Carries a welding robot's wrist and its two motors. x runs from the roll reducer's flange face toward the wrist; y lies along the wrist's bend axis.

- Roll reducer: body 90, entering by 27; twelve M4 screws on a 102 circle. A cable tube, flange 80 and spigot 56, seats at x = 37 on an O-ring 62 across, with four M4 screws on a 70 circle. The roll housing's collar, bored 118, surrounds the forearm up to x = 65.
- Bend axis at x = 472. The wrist is 67 wide, bends ±140° and must swing free. Its barrel, 67 across with its cloth, reaches 113 from the axis.
- Bend reducer: body 62, flange 78 seated at y = −41, eight M3 screws on a 70 circle.
- Opposite bearing: 78 outside, 10 wide, at y = 36 to 46.
- Motors: 60 square, 82 long, pilot 50, four M4 threads on a 70 circle. Their plugs face the roll reducer, 15 behind the mounting face; the last 24 of their length is only 36 across. Their 3 mm pitch belts run at y = ±53.5: 339 long on 20 and 30 teeth, 462 long on 24 and 20. Both need tensioning.
- Cables from the tube reach both motors.
- A cover closes each flank at y = ±46, on four M4 screws at x = 241 and 405, 42 above and below the axis.
- Slots 4 wide on top line up with those of the roll housing and the wrist at zero, and take a gauge blade.
- Stopping bends it with about 210 N m.
- 1,500 a year.

A hollow A356 sand casting serves as beam and motor housing at once. It is heat-treated, then machined.

The belts put the motors 131.9 and 198 mm behind the bend axis. That leaves 6 mm between their frames, so they lie side by side, one put in from each flank. Each is screwed to the far wall, 6 mm thick. Slots there give the screws 3 mm of travel to tension the belt.

The motor windows leave mainly a top and a bottom plate, each about 92 × 8. Sideways, 210 N m over 2 × 8 × 92² / 6 = 22,600 mm³ gives 9 MPa.

At the wrist the fork's gap is 69, which leaves 1 mm on each side, with cheeks 11.5 thick. Its root is scooped out for the wrist at both ends of its bend. The reducer locates the wrist, so the bearing's outer ring slides in its seat.

Behind the motors the walls are 6 thick, and a slotted rib takes the cable ties. Hand openings reach the plugs.

The model, in build123d:

```python
"""Forearm. x counts from the elbow's axis, so the roll reducer's flange face is at x = 143. J4 is the roll, J5 the wrist's bend, J6 the tool flange's turn."""

from functools import cache
from math import acos, atan2, cos, degrees, radians, sin, tan
from types import SimpleNamespace as Sizes
from build123d import *

FOREARM_LENGTH = 615
TRAVEL = {"J1": (-170, 170), "J2": (-120, 145), "J3": (-138, 116), "J4": (-190, 190), "J5": (-140, 140), "J6": (-360, 360)}
DRAFT, STOCK, LEAD_IN, SLAB_CUTTER = 1.2, 3, 0.5, 80
PITCH = {3: 0.5, 4: 0.7, 5: 0.8, 6: 1, 8: 1.25, 10: 1.5, 12: 1.75, 16: 2}
CLEARANCE = {3: 3.4, 4: 4.5, 5: 5.5, 6: 6.6, 8: 9, 10: 11, 12: 13.5, 16: 18}
ZERO_SLOT = 4
GLAND = 1.6
MOTOR5 = Sizes(side=60, corner=80, pcd=70, m=4, flange=6, pilot=50, shaft=8, stub=19, key=13, stator=40, brake=58, length=82, cap=36, rotor=32)
WAVE4 = Sizes(outer=115, flange=12, seat=21, pcd=102, screws=12, m=4, body=90, length=48, output=76, out_pcd=58, out_screws=12, out_m=4, teeth=64, shaft=35, ratio=50)
WAVE5 = Sizes(outer=78, flange=18, seat=22, pcd=70, screws=8, m=3, body=62, length=24.5, output=44, out_pcd=27, out_screws=6, out_m=4, teeth=43, shaft=8, ratio=50)
COVER_WALL = 4
J4_FACE = 122
J4_NOSE = 208
J4_RINGS = {"output": 72, "tube": 62}  # outside diameters of O-rings; this part seats the tube's
FOREARM_ROOT = J4_FACE + WAVE4.seat
FOREARM_ROWS = [(200, 56.5, 56.5, 55.5), (230, 55, 55, 54), (260, 51, 51, 49), (290, 48, 48, 42), (320, 47, 47, 31), (350, 46.5, 46.5, 19), (380, 45, 45, 14)]
FOREARM_HALF, FORK_RADIUS, FORK_GAP, FORK_ROOT, BAY_HALF = 46, 44, 34.5, 524, 38
SIDE_PLAN = [(358, -46, 14), (FOREARM_LENGTH + FORK_RADIUS, -FORK_RADIUS, 43.5), (FOREARM_LENGTH + FORK_RADIUS, FORK_RADIUS, 43.5), (358, 46, 14)]
SIDE_SCREWS = [(x, z) for x in (384, 548) for z in (-42, 42)]
SIDE_EAR = 7.5
MOTOR_WALL = 40
BELT5, BELT6 = Sizes(driver=20, driven=30, centres=131.9), Sizes(driver=24, driven=20, centres=198)
J5_FACE = -23
WRIST_BARREL = 32.5
TRUNNION_BEARING = (60, 78, 10)
CLOTH = 1
X, Y, Z = Vector(1, 0, 0), Vector(0, 1, 0), Vector(0, 0, 1)


def facing(way, origin=(0, 0, 0), x=None):
    """A plane that looks along way."""
    return Plane(origin, x_dir=x or (Y if abs(Vector(way).X) > 0.9 else X), z_dir=way)


def polar(radius, angle):
    return radius * cos(radians(angle)), radius * sin(radians(angle))


def bolt_circle(pcd, count, start=0):
    return [polar(pcd / 2, start + 360 * k / count) for k in range(count)]


def corners(w, h, r=0, x=0, y=0):
    return [(x - w / 2, y - h / 2, r), (x + w / 2, y - h / 2, r), (x + w / 2, y + h / 2, r), (x - w / 2, y + h / 2, r)]


def outline(points, inset=0):
    """A face through corners (x, y, radius), anticlockwise, with its sides moved in by inset."""
    spots, ends, edges = [Vector(p[0], p[1]) for p in points], [], []
    for k, (spot, point) in enumerate(zip(spots, points)):
        a, b = (spot - spots[k - 1]).normalized(), (spots[(k + 1) % len(spots)] - spot).normalized()
        turn = atan2(a.cross(b).Z, a.dot(b))
        spot += Z.cross(a + b) * (inset / (1 + a.dot(b)))
        radius = point[2] and max(point[2] - (inset if turn > 0 else -inset), 1)
        leg = radius * tan(abs(turn) / 2)
        ends.append((spot - a * leg, spot + b * leg, a if radius else None))
    for k, (start, end, way) in enumerate(ends):
        edges.append(Edge.make_line(ends[k - 1][1], start))
        if way is not None:
            edges.append(Edge.make_tangent_arc(start, way, end))
    return Face(Wire(edges))


def band(circles, inset=0):
    """The face inside a band stretched anticlockwise round circles (x, y, radius)."""
    circles = [(Vector(x, y), r - inset) for x, y, r in circles]
    pairs = list(zip(circles, circles[1:] + circles[:1]))
    normals = [degrees(atan2((q - p).Y, (q - p).X) - acos((r - s) / (q - p).length)) for (p, r), (q, s) in pairs]
    edges = []
    for k, ((p, r), (q, s)) in enumerate(pairs):
        wrap = (normals[k] - normals[k - 1]) % 360
        edges.append(Edge.make_three_point_arc(*(p + polar(r, normals[k] - wrap * f) for f in (1, 0.5, 0))))
        edges.append(Edge.make_line(p + polar(r, normals[k]), q + polar(s, normals[k])))
    return Face(Wire(edges))


def oblong(length, width, x=0, y=0):
    return band([(x + side * (length - width) / 2, y, width / 2) for side in (-1, 1)])


def rod(d, start, end, on=Plane.XY, at=(0, 0), taper=0):
    """A cylinder along the normal of a plane; taper narrows it toward its end."""
    foot = Plane(on.from_local_coords((*at, start)), x_dir=on.x_dir, z_dir=on.z_dir * (1 if end > start else -1))
    length = abs(end - start)
    return Solid.make_cone(d / 2, d / 2 - length * tan(radians(taper)), length, foot) if taper else Solid.make_cylinder(d / 2, length, foot)


def prism(face, start, end, on=Plane.XY):
    return Solid.extrude(on.offset(start) * face, on.z_dir * (end - start))


def turned(profile, on=Plane.XY):
    """A solid of revolution from corners (radius, height) or (radius, height, edge radius)."""
    return on * Solid.revolve(Plane.XZ * outline([(*p, 0)[:3] for p in profile]), 360, Axis.Z)


def drafted(face, *ends, on=Plane.XY, draft=DRAFT):
    """A face drawn from the parting to each of its ends (height, edge radius), with foundry draft."""
    halves = []
    for height, radius in ends:
        start = face if face.normal_at().Z * height > 0 else -face
        half = Solid.extrude_taper(start, Z * height, draft).solid()
        if radius:
            half = half.fillet(radius, half.faces().sort_by(Axis.Z)[-1 if height > 0 else 0].edges())
        halves.append(half)
    return on * (halves[0].fuse(halves[1]).solid() if len(halves) > 1 else halves[0])


def crowned(face, on, lean, reach=300):
    """A cutter that leaves draft: a face at the parting, swept to both sides while it leans into the casting."""
    slope = Vector(lean).normalized() * (reach * tan(radians(DRAFT)))
    return [Solid.extrude(on * face, on.z_dir * side * reach + slope) for side in (1, -1)]


def beyond(way, at, pull):
    """All that lies past a drafted face which looks along way."""
    return crowned(outline(corners(200, 1600, x=at + 100)), facing(pull, x=way), -way)


def feature(kind, name, on, size, depth=0, at=((0, 0),), rise=0, core=0, through=False):
    return Sizes(kind=kind, name=name, on=on, size=size, depth=depth, at=list(at), rise=rise, core=core, through=through)


def faced(name, on, w, h, at=(0, 0), rise=STOCK + 4):
    return feature("face", name, on, (w, h), at=[at], rise=rise)


def bored(name, on, d, depth, **more):
    return feature("bore", name, on, d, depth, **more)


def seat(name, on, d, depth, **more):
    """A locating bore with a lead-in; one that is too large for the boring head is milled and gauged."""
    return feature("seat", name, on, d, depth, **more)


def pocket(name, on, w, h, r, depth, **more):
    return feature("pocket", name, on, (w, h, r), depth, **more)


def slotted(name, on, width, length, depth, at, rise=0):
    """A slot along x, as wide as its cutter."""
    return feature("slot", name, on, (length, width), depth, at, rise)


def zero_slot(joint, on, start, end, depth, rise=0):
    return slotted(f"{joint} zero slot", on, ZERO_SLOT, abs(end - start), depth, [((start + end) / 2, 0)], rise)


def tapped(name, on, m, depth, at, **more):
    return feature("tap", name, on, m, depth, at, **more)


def pilot_hole(cut):
    """Diameter and depth of the hole under a tap or reamer."""
    if cut.kind == "tap":
        return round(cut.size - PITCH[cut.size] + 0.01, 1), cut.core or cut.depth + (4 if cut.through else 2.5) * PITCH[cut.size]
    return round(cut.size) - 0.2, cut.depth + 1.5


def removed(cut):
    """The metal that a feature takes away."""
    solids = []
    for at in cut.at:
        if cut.kind == "slab":
            solids.append(prism(oblong(cut.size[0] + SLAB_CUTTER, SLAB_CUTTER, at[0], at[1] + (SLAB_CUTTER - cut.size[1]) / 2), -cut.depth, cut.rise, cut.on))
            continue
        if cut.kind in ("face", "pocket", "wall"):
            solids.append(prism(outline(corners(*cut.size, x=at[0], y=at[1])), -cut.depth, cut.rise, cut.on))
            continue
        if cut.kind == "slot":
            solids.append(prism(oblong(*cut.size, *at), -cut.depth, cut.rise + 0.01, cut.on))
            continue
        r, top = cut.size / 2, cut.rise + 0.01
        profile = [(0, -cut.depth), (r, -cut.depth), (r, top), (0, top)]
        if cut.kind == "groove":
            profile = [(max(x, cut.core / 2), z) for x, z in profile]
        if cut.kind == "seat":
            profile[2:3] = [(r, -LEAD_IN), (r + LEAD_IN, 0), (r + LEAD_IN, top)]
        if cut.kind in ("tap", "ream") and not cut.through:
            d, depth = pilot_hole(cut)
            profile[:1] = [(0, -depth - d / 2 * tan(radians(31 if cut.core else 20))), (d / 2, -depth), (d / 2, -cut.depth)]
        solids.append(turned(profile, cut.on.location * Pos(*at)))
    return solids


def case_circle(unit):
    return bolt_circle(unit.pcd, unit.screws, 180 / unit.screws)


def motor_circle(motor):
    return bolt_circle(motor.pcd, 4, 45)


def tie_web(on):
    """A rib across a room, with three slots for the cable ties."""
    return prism(outline(corners(30, 220)).cut(*[outline(corners(14, 11, 4, y=y)) for y in (-20, 0, 20)]).face(), -3, 3, on)


J5_MOTOR_X, J6_MOTOR_X = FOREARM_LENGTH - BELT5.centres, FOREARM_LENGTH - BELT6.centres
FOREARM_END = facing(-X, (FOREARM_ROOT, 0, 0))
J4_TUBE_FACE, J4_TUBE_PCD = FOREARM_END.offset(WAVE4.seat - WAVE4.length - 10), 70
J5_SEAT = facing(-Y, (FOREARM_LENGTH, J5_FACE - WAVE5.flange, 0))
HAND_OPENING = SIDE_PLAN[0][0] + COVER_WALL + 1  # under both side covers, over the J6 motor's plugs and before the cable ties
FOREARM_WEB = facing(Z, (325, 0, -9))


def motor_bay(x, side):
    """A wrist motor goes in from one side and is screwed to the far wall, through slots that tension its belt."""
    window, wall = facing(-side, (x, -side.Y * FOREARM_HALF, 0)), facing(side, (x, side.Y * FOREARM_HALF, 0))
    return [pocket("motor window", window, 68, 66, 11, FOREARM_HALF + MOTOR_WALL),
            pocket("motor pilot slot", wall, MOTOR5.pilot + 3, MOTOR5.pilot + 0.4, MOTOR5.pilot / 2, FOREARM_HALF - MOTOR_WALL + 3),
            pocket("motor screw slots", wall, 7, CLEARANCE[4], 2.2, FOREARM_HALF - MOTOR_WALL + 3, at=motor_circle(MOTOR5))]


FOREARM_CUTS = [
    faced("root face", FOREARM_END, 130, 130),
    seat("J4 reducer pilot", FOREARM_END, WAVE4.body, J4_TUBE_FACE.origin.X - FOREARM_ROOT, core=48),
    tapped("J4 reducer threads", FOREARM_END, WAVE4.m, 13, case_circle(WAVE4)),
    bored("cable tube O-ring seat", J4_TUBE_FACE, J4_RINGS["tube"], GLAND, core=48),
    seat("cable tube pilot", J4_TUBE_FACE.offset(-GLAND), 56, 5, core=48),
    tapped("cable tube threads", J4_TUBE_FACE, 4, 8, bolt_circle(J4_TUBE_PCD, 4, 45)),
    *[faced("cover face", facing(side, side * FOREARM_HALF), 340, 110, (505, 0)) for side in (Y, -Y)],
    *motor_bay(J5_MOTOR_X, -Y),
    *motor_bay(J6_MOTOR_X, Y),
    *[pocket("hand opening", facing(side, side * FOREARM_HALF), width, 56, 6.5, 14, at=[(HAND_OPENING + width / 2, 0)]) for side, width in ((Y, 21), (-Y, 36))],
    *[tapped("cover threads", facing(side, side * FOREARM_HALF), 4, 10, SIDE_SCREWS) for side in (Y, -Y)],
    seat("trunnion bearing seat", facing(Y, (FOREARM_LENGTH, FOREARM_HALF, 0)), TRUNNION_BEARING[1], 16),  # the outer ring floats, since the J5 reducer locates the wrist
    bored("J5 flange recess", facing(-Y, (FOREARM_LENGTH, -FOREARM_HALF, 0)), WAVE5.outer + 0.5, FOREARM_HALF + J5_SEAT.origin.Y),
    seat("J5 reducer pilot", J5_SEAT, WAVE5.body, 11),
    tapped("J5 reducer threads", J5_SEAT, WAVE5.m, 12, bolt_circle(WAVE5.pcd, WAVE5.screws), through=True),  # the belt runs between the screws' heads
    pocket("fork", facing(Z, (0, 0, 51)), 160, 2 * FORK_GAP, 11, 102, at=[(FORK_ROOT + 80, 0)], core=2 * FORK_GAP - 8),
    zero_slot("J4", facing(Z, (0, 0, WAVE4.outer / 2)), J4_NOSE - 4, J4_NOSE + 12, 2.5, 0.5),
    zero_slot("J5", facing(Z, (FOREARM_LENGTH, 0, FORK_RADIUS), Y), FORK_GAP - 4, FORK_GAP + 7, 1.5, 0.5),
]


def forearm_cone(wall=0):
    sections = []
    for x, w, h, r in FOREARM_ROWS:
        side = [(w - h * tan(radians(DRAFT)), -h, r), (w, 0, 0), (w - h * tan(radians(DRAFT)), h, r)]
        sections.append(Plane.YZ.offset(x) * outline(side + [(-y, -z, r) for y, z, r in side], wall).outer_wire())
    return Solid.make_loft(sections)


def fork_scoops(wall=0):
    """Room in the fork's root for the wrist and its cloth at both ends of J5."""
    return [rod(2 * (WRIST_BARREL + CLOTH + wall) + 1, 75, 140, facing(Vector(cos(turn), 0, sin(turn)), X * FOREARM_LENGTH, Y)) for end in TRAVEL["J5"] for turn in [radians(1.01 * end)]]


@cache
def forearm_casting():
    with BuildPart() as casting:
        extrude(Plane.XZ * outline(SIDE_PLAN), FOREARM_HALF + 4, both=True)
        add([rod(2 * SIDE_EAR, side * 24, side * (FOREARM_HALF + 4), Plane.XZ, at) for at in SIDE_SCREWS for side in (1, -1)])
        with Locations([(x, side * 24, z) for x, z in SIDE_SCREWS for side in (1, -1)]):
            Sphere(SIDE_EAR, rotation=(90, 0, 0))
        add(beyond(Y, FOREARM_HALF + STOCK, Z) + beyond(-Y, FOREARM_HALF + STOCK, Z), mode=Mode.SUBTRACT)
        add(forearm_cone())
        add(turned([(0, FOREARM_ROOT - 6), (WAVE4.outer / 2, FOREARM_ROOT - 6), (WAVE4.outer / 2, J4_NOSE + 4), (50, J4_NOSE + 16), (0, J4_NOSE + 16)], Plane.YZ).cut(*beyond(-X, STOCK + 1 - FOREARM_ROOT, Z)))
        add(drafted(outline(corners(160, 2 * FORK_GAP - 7, 9, x=FORK_ROOT + 83.5)), (60, 0), (-60, 0), draft=-1.5), mode=Mode.SUBTRACT)
        add(fork_scoops(), mode=Mode.SUBTRACT)
    return casting.part


@cache
def forearm_room():
    """Reducer bore, cable way and motor bay, with a window for each motor and a rib to tie the cables to."""
    ledge = J4_TUBE_FACE.origin.X
    with BuildPart() as room:
        add(forearm_cone(6))
        add(turned([(0, FOREARM_ROOT - 6), (WAVE4.body / 2 - 3, FOREARM_ROOT - 6), (WAVE4.body / 2 - 3, ledge - STOCK, 3), (25, ledge - STOCK), (25, 210), (0, 210)], Plane.YZ))
        add(prism(outline(corners(2 * BAY_HALF - 1, 2 * BAY_HALF - 2, 8)), 362, FORK_ROOT - 6.5, Plane.YZ))
        for x, side in ((J5_MOTOR_X, Y), (J6_MOTOR_X, -Y)):
            add(prism(outline(corners(62, 60, 10, x=x)), 0, FOREARM_HALF + 5, facing(side)))
        add([tie_web(FOREARM_WEB), *fork_scoops(5)], mode=Mode.SUBTRACT)
    return room.part


with BuildPart() as forearm:
    add(forearm_casting())
    add(forearm_room(), mode=Mode.SUBTRACT)
    for cut in FOREARM_CUTS:
        add(removed(cut), mode=Mode.SUBTRACT, clean=False)

result = forearm.part
```
